If an underwater glider loses power, it drops this weight to float up. The weight stays on the sea bed, so it must be cheap and harmless. 20 a year.

- It sheds at least 0.8 kg, weighed in water.
- It hangs under a seat with a flat face 40 mm across and a central 45° cone, 18.9 mm narrowing to 13.9 mm over 2.5 mm. Two screw heads, 5.5 mm across and 3 mm high, stand on the flat face 14 mm to the left and right of the centre.
- A 9 mm stud comes down through it. The stud's head, 11.5 mm across, ends 3.1 mm below the seat's face, and the 12 mm fork that holds it ends 2.6 mm below. A spring on the stud, 13 mm across and 12.5 mm long, rests on an 18 mm washer and presses the weight up with 87 N. The spring's upper end lies 9 mm below the seat's face.
- It falls through a window 90 mm wide that runs 52 mm ahead of the stud and 84 mm behind. Depth below the seat is at most 27 mm.
- The compass is a metre away.

Steel is dense enough, cheap, and harmless where it lands; lead would not be. At a metre it does not trouble the compass. I saw it from 69.85 × 22.225 mm flat bar, 86 mm long, and zinc-plate it. It weighs 1.0 kg, or 0.87 kg in water.

In the window it has 10 mm free at each side and 9 mm ahead.

On top, a recess matches the seat's cone with 0.03 mm of play on the radius. The spring centres the weight there, and the cone lets go as soon as the weight moves down. Below the cone the recess goes on, 14 mm wide, to a depth of 4 mm, which clears the stud's head by 0.9 mm. Two 6.5 mm holes, 4 mm deep, clear the screw heads.

From below, a 20 mm pocket clears the spring and its washer. It stops 9 mm under the top face, which leaves a 5 mm web below the recess for the spring to press on. A 10 mm hole through the web clears the 9 mm stud by 0.5 mm all round.

The model, in CadQuery:

```python
"""Drop weight."""

import cadquery as cq

LEAD_IN = 0.5
DRILL_POINT = 0.3

WEIGHT = (69.85, 86, 22.225)
WEIGHT_SINK_D = 14
WEIGHT_SINK = 4
WEIGHT_WEB = 5
WEIGHT_POCKET_D = 20
RELEASE_BOLTS = [(14, 0), (-14, 0)]
RELEASE_BOLT_D = 6.5
RELEASE_BOLT_DEPTH = 4
LINK_STUD_D = 9
SEAT_CONE = 2.5
WEIGHT_POCKET = WEIGHT[2] - WEIGHT_SINK - WEIGHT_WEB


def drill(d, depth):
    """What a drill takes away, going down from the origin."""
    return (
        cq.Workplane("XZ")
        .polyline([(0, 0), (d / 2, 0), (d / 2, -depth), (0, -depth - DRILL_POINT * d)])
        .close()
        .revolve(360, (0, 0, 0), (0, 1, 0))
    )


weight = (
    cq.Workplane("XY", origin=(0, 0, -WEIGHT[2]))
    .box(*WEIGHT, centered=(True, True, False))
    # seat in the top
    .faces(">Z").workplane(origin=(0, 0, 0))
    .hole(WEIGHT_SINK_D, WEIGHT_SINK)
    .faces(">Z").edges("%CIRCLE").chamfer(SEAT_CONE)
    # pocket in the underside
    .faces("<Z").workplane(origin=(0, 0, -WEIGHT[2]))
    .hole(WEIGHT_POCKET_D, WEIGHT_POCKET)
    .faces("<Z").edges("%CIRCLE").chamfer(LEAD_IN)
    # link stud through the web
    .faces(">Z").workplane(origin=(0, 0, 0))
    .hole(LINK_STUD_D + 1)
)

for x, y in RELEASE_BOLTS:
    weight = weight.cut(drill(RELEASE_BOLT_D, RELEASE_BOLT_DEPTH).translate((x, y, 0)))

result = weight
```
